Twelve coil formers go into each servo motor, 600,000 a year. A former is wound by machine, then pushed from outside over a straight steel tooth.

Datum: the shaft axis for radii, measured along the tooth, and the middle of the 29 mm core for lengths. The tooth is 4.2 mm wide. The former has the room between radius 13.63 and 24.35 mm, and shares the slots with its neighbours at 30° pitch, with 0.16 mm of paper between them. The coil has 58 turns of wire, 0.488 mm over its enamel.

Both wire ends go to pins of 0.8 × 5 mm, parallel to the shaft, at radius 24.4 mm and 2.5 mm either side of the tooth's middle. Their tips stand 20.5 mm from the core's middle, to meet a circuit board, 0.8 mm thick, whose near face lies at 18.8 mm. Here, beyond the core's end, the former may reach radius 26 mm.

The motor runs on 200 V. The winding gets hot and is cast in resin afterwards.

Thin walls, flanges and two fixed pins at 600,000 a year mean injection moulding. PBT with 30 % glass stands the heat and the pull of the wire.

The tube is 6.1 × 31.1 mm outside. Its bore tapers by 0.5° for the mould's core and is 4.4 mm wide at its narrowest, which leaves at least 0.7 mm of plastic between wire and steel.

Between the flanges, 1 and 0.8 mm thick, lie 8.7 mm: 17 turns in the first layer. The slot is a wedge, so the inner flange is 7.55 mm wide and the outer one 12.3 mm, and the inner flange's edges slope at 15° along the slot's middle.

A block beyond the core's end holds the pins. They are moulded in over 2 mm, where a waist anchors them, and 3 mm stand free for wire and board. Two slots in the outer flange, 2.2 mm wide, let the wire out beside its pin.

The part in FreeCAD (millimetres):

```python
"""Bobbin."""

import math
import FreeCAD as App
import Part
from FreeCAD import Vector

SLOTS = 12
SHEETS = 58
SHEET_T = 0.5
STACK_L = SHEETS * SHEET_T
TOOTH_W = 4.2
BOBBIN_FROM, BOBBIN_H, BOBBIN_WALL = 13.7, 10.5, (1, 0.8)  # inner and outer flange
BOBBIN_L, BOBBIN_W = 37.6, (7.55, 12.3)  # flanges: length, inner and outer width beside the coil
TUBE, TUBE_R, TUBE_PLAY = (6.1, STACK_L + 2.1), 1, 0.2
TERMINAL_D, TERMINAL_L, TERMINAL_GRIP, TERMINAL_WAIST = 0.8, 5, 2, 0.6
TERMINAL_X, TERMINAL_R = 2.5, 24.4  # two to a bobbin: beside the tooth's middle, and out from the axis
TERMINAL_BLOCK, TERMINAL_TOP, WIRE_SLOT_W = (8, 2.8, 2), STACK_L / 2 + 3, 2.2


def lean(depth, angle):
    return depth * math.tan(math.radians(angle))


def ring(profile):
    """The solid of revolution of a profile of (radius, z) points."""
    points = [Vector(r, 0, z) for r, z in profile]
    section = Part.Face(Part.makePolygon(points + points[:1]))
    return section.revolve(Vector(0, 0, 0), Vector(0, 0, 1), 360)


def rectangle(width, length, z):
    x, y = width / 2, length / 2
    return Part.makePolygon([Vector(-x, -y, z), Vector(x, -y, z), Vector(x, y, z), Vector(-x, y, z), Vector(-x, -y, z)])


def rounded_rectangle(width, length, radius, z, y=0):
    """A wire at height z, its middle at (0, y)."""
    dx, dy = width / 2 - radius, length / 2 - radius
    corners = [(dx, dy, 0), (-dx, dy, 90), (-dx, -dy, 180), (dx, -dy, 270)]
    arcs = [Part.makeCircle(radius, Vector(cx, y + cy, z), Vector(0, 0, 1), a, a + 90) for cx, cy, a in corners]
    edges = []
    for arc, following in zip(arcs, arcs[1:] + arcs[:1]):
        edges += [arc, Part.makeLine(arc.Vertexes[-1].Point, following.Vertexes[0].Point)]
    return Part.Wire(edges)


CHANNEL = (BOBBIN_WALL[0], BOBBIN_H - BOBBIN_WALL[1])
TERMINAL_Z = TERMINAL_R - BOBBIN_FROM
TERMINAL_PLACES = [
    App.Placement(Vector(x, TERMINAL_TOP - TERMINAL_GRIP, TERMINAL_Z), App.Rotation(Vector(1, 0, 0), -90))
    for x in (-TERMINAL_X, TERMINAL_X)
]


def bobbin_bore():
    width, length = TOOTH_W + TUBE_PLAY, STACK_L + TUBE_PLAY
    widening = 2 * lean(BOBBIN_H, 0.5)
    return Part.makeLoft([rectangle(width + widening, length + widening, 0), rectangle(width, length, BOBBIN_H)], True, True)


def bobbin_body():
    """z runs outward along the tooth, from radius 13.7; y runs along the shaft, from the core's middle."""
    tube = Part.Face(rounded_rectangle(*TUBE, TUBE_R, 0)).extrude(Vector(0, 0, BOBBIN_H))

    # inner flange, its edges along the slots' middles
    inset = lean(BOBBIN_WALL[0], 180 / SLOTS)
    inner_flange = Part.makeLoft([
        rounded_rectangle(BOBBIN_W[0] - 2 * inset, BOBBIN_L - 2 * inset, 2 - inset, 0),
        rounded_rectangle(BOBBIN_W[0], BOBBIN_L, 2, CHANNEL[0]),
    ], True, True)

    # outer flange, with a slot for each end of the wire
    outer_flange = Part.Face(rounded_rectangle(BOBBIN_W[1], BOBBIN_L, 2, CHANNEL[1])).extrude(Vector(0, 0, BOBBIN_WALL[1]))
    for x in (-TERMINAL_X, TERMINAL_X):
        corner = Vector(x - WIRE_SLOT_W / 2, TERMINAL_TOP, CHANNEL[1] - 1)
        outer_flange = outer_flange.cut(Part.makeBox(WIRE_SLOT_W, BOBBIN_L, BOBBIN_WALL[1] + 2, corner))

    # block of the terminals, beyond the core's end
    outline = rounded_rectangle(*TERMINAL_BLOCK[:2], 0.3, CHANNEL[1], TERMINAL_TOP - TERMINAL_BLOCK[1] / 2)
    block = Part.Face(outline).extrude(Vector(0, 0, TERMINAL_BLOCK[2]))

    return tube.multiFuse([inner_flange, outer_flange, block]).removeSplitter()


def make_terminal_pin():
    """It is moulded into the bobbin, where its waist anchors it. Its point finds the hole in the connection board."""
    r, middle = TERMINAL_D / 2, TERMINAL_GRIP / 2
    return ring([(0, 0), (r, 0), (r, middle - 0.4), (TERMINAL_WAIST / 2, middle), (r, middle + 0.4), (r, TERMINAL_L - 0.4), (0.1, TERMINAL_L), (0, TERMINAL_L)])


bobbin = bobbin_body().cut(bobbin_bore())
for place in TERMINAL_PLACES:
    bobbin = bobbin.cut(make_terminal_pin().transformed(place.toMatrix()))

result = bobbin
Part.show(result)
```
